- One of two runners under an underwater vehicle of 19.5 kg. It also holds ballast, and meets a flat wall before the clear domes do.
- Datum: the vehicle's middle, x along the runner.
- Domes end at x = -288 and +288.
- Brackets at x = -148 and +148, each 38 mm wide, cradle a 42.2 mm round from above. An M6 screw passes down through each into a threaded piece inside.
- End caps: 12 mm long outside, plugs 31.2 mm across and 18 mm deep. An M5 socket screw from above holds each, 10 mm from the runner's end.
- Ballast inside is 30 mm across and enters from the ends.
- Must fill with water and drain by itself.
- Worst load: the whole weight, 191 N, on one end.
- Salt water. 120 a year.

Standard PVC pipe, 1-1/4 inch schedule 80, already has the right outside of 42.2 mm. Its bore of about 31.9 mm takes the plugs and the ballast. Sawing and drilling finish it.

A length of 560 mm puts the caps' ends at 292 mm, 4 mm beyond the domes. If the vehicle lands on one end, 191 N at 144 mm from the bracket's screw gives 27.5 N m. With the screw's hole taken off, the section modulus there is about 4,200 mm³, so the stress is 6.5 MPa.

All the screw holes are on top: 6.6 mm at the brackets and 5.5 mm near the ends, these with a small flat for the screw's head. Three 6 mm holes in the top, at the middle and 180 mm each way, let air out. The middle one alone would surely do so only from between the brackets. There the M6 screws draw the 30 mm pieces inside up against the top of the bore. The gap beside them is under 1 mm in the upper half, where water can cling and shut air in both ends. So each end has an air hole of its own. Three in the bottom, at the middle and 215 mm each way, let water in and out. A flooded pipe carries no pressure and adds no buoyancy to be ballasted away.

The part in FreeCAD (millimetres):

```python
"""Skid."""

import FreeCAD as App
import Part
from FreeCAD import Vector

CLEAR = {2: 2.4, 3: 3.4, 4: 4.5, 5: 5.5, 6: 6.6}
FLIP = App.Rotation(Vector(1, 0, 0), 180)
BOTH = (-1, 1)


def pos(x, y, z, turn=App.Rotation()):
    return App.Placement(Vector(x, y, z), turn)


def up(z):
    return pos(0, 0, z)


def drilled(place, d, depth):
    """A hole that runs along -Z of its place."""
    hole = Part.makeCylinder(d / 2, depth + 0.5, Vector(0, 0, -depth))
    return hole.transformed(place.toMatrix())


BRACKET_X = 148
SKID_D = 42.2
SKID_WALL = 5.15
SKID_L = 560
SKID_BORE = SKID_D - 2 * SKID_WALL
CAP_SCREW_IN = 10
CAP_SPOT = 0.8
CAP_SEAT_R = SKID_D / 2 - CAP_SPOT
BRACKETS = [pos(BRACKET_X * i, 0, 0) for i in BOTH]
DRAIN_D, DRAIN_X = 6, (-215, 0, 215)
AIR_X = (-180, 0, 180)                              # one for each end too: what the brackets' screws hold can shut air in there
CAP_SEATS = [pos((SKID_L / 2 - CAP_SCREW_IN) * i, 0, CAP_SEAT_R) for i in BOTH]
SKID_HOLES = [*(drilled(seat * up(CAP_SPOT), 10, CAP_SPOT) for seat in CAP_SEATS), *(drilled(seat, CLEAR[5], 7) for seat in CAP_SEATS),
              *(drilled(bracket * up(SKID_D / 2), CLEAR[6], 7) for bracket in BRACKETS),
              *(drilled(pos(x, 0, SKID_D / 2), DRAIN_D, 7) for x in AIR_X), *(drilled(pos(x, 0, -SKID_D / 2, FLIP), DRAIN_D, 7) for x in DRAIN_X)]

start = Vector(0, 0, -SKID_L / 2)
skid = Part.makeCylinder(SKID_D / 2, SKID_L, start).cut(Part.makeCylinder(SKID_BORE / 2, SKID_L, start))
skid.rotate(Vector(0, 0, 0), Vector(1, 1, 1), 120)  # Z to X, with the seams at the side, clear of the holes
for hole in SKID_HOLES:
    skid = skid.cut(hole)

result = skid.removeSplitter()
Part.show(result)
```
